Ten short levers sit along the 20 mm pole shaft of a three-pole breaker, which turns 55° to close. All work 32 mm from its axis.

- Six, in pairs, hold the 8 mm pins that drive the contacts.
- Two hold 8 mm stop pins, which run in curved slots.
- One moves a switch plunger. With the breaker open, the plunger's end rests 35.2 mm above the shaft's axis, over a point 26.2 up and 18.4 forward.
- One pushes an interlock rod down, to 39.1 mm below the axis when closed.

One of the first six also drives the open/closed flag by a stud with a 3 mm shank, 17 mm from the axis and 32° from the line to its main pin.

A 65 kA fault loads each contact pin with an estimated 10 kN, so 5 kN a lever, nearly straight towards the shaft. The pins must line up across each pair. That makes 200,000 levers a year.

Ten levers with one working radius can be one piece. At 200,000 a year a single fine-blanking tool pays, and nobody can fit the wrong lever. Ordinary blanking won't do: the flag stud's 3 mm hole is narrower than the 4 mm steel is thick, and its punch would soon break. The price is a flag-stud hole that nine of them don't use.

The eye is pierced at 7.5 mm in a round end of 18, and reamed to 8 once the lever is welded on. That end is concentric with the eye, so its rim, 9 mm from the eye's centre, also serves as the rounded nose that pushes the switch plunger and the interlock rod. The hub is 32 across round a 20.1 hole: it slides along the shaft to its place and leaves about 6 mm of metal beside the weld.

At 4 thick, a fault's 5 kN presses on the eye with 5000/(8 × 4) = 156 MPa, which S355 bears.

Welding pulls the levers slightly out of line, and a pin through two of them would then bind. So the eyes are reamed in line after welding, and shaft and levers are zinc plated together. An eye pierced at 8 would leave the reamer nothing to true, and a pulled eye would end up oval and loose on its pin. So the tool pierces it at 7.5, which leaves 0.25 a side.

CAD program (OpenSCAD, mm):

```openscad
// Lobe.

$fn = 96;

eps = 0.01;
O = [0, 0];

LOBE = 32;
LOBE_T = 4;
LOBE_FLAG_PIN = polar(O, 17, -32);

function polar(centre, radius, angle) =
    centre + radius * [cos(angle), sin(angle)];

module disc(centre, diameter) {
    translate(centre) circle(d = diameter);
}

// Two round ends and their tangents: a link, a lever or a slot.
module arm(a, width_a, b, width_b) {
    hull() {
        disc(a, width_a);
        disc(b, width_b);
    }
}

module blank(thickness) {
    linear_extrude(thickness) children();
}

module pierce(thickness) {
    translate([0, 0, -eps]) linear_extrude(thickness + 2 * eps) children();
}

difference() {
    blank(LOBE_T) {
        arm(O, 32, [LOBE, 0], 18);
        arm(O, 28, LOBE_FLAG_PIN, 10);
    }
    pierce(LOBE_T) {
        disc(O, 20.1);
        disc([LOBE, 0], 7.5);  // reamed to 8 in line, after welding
        disc(LOBE_FLAG_PIN, 3);
    }
}
```
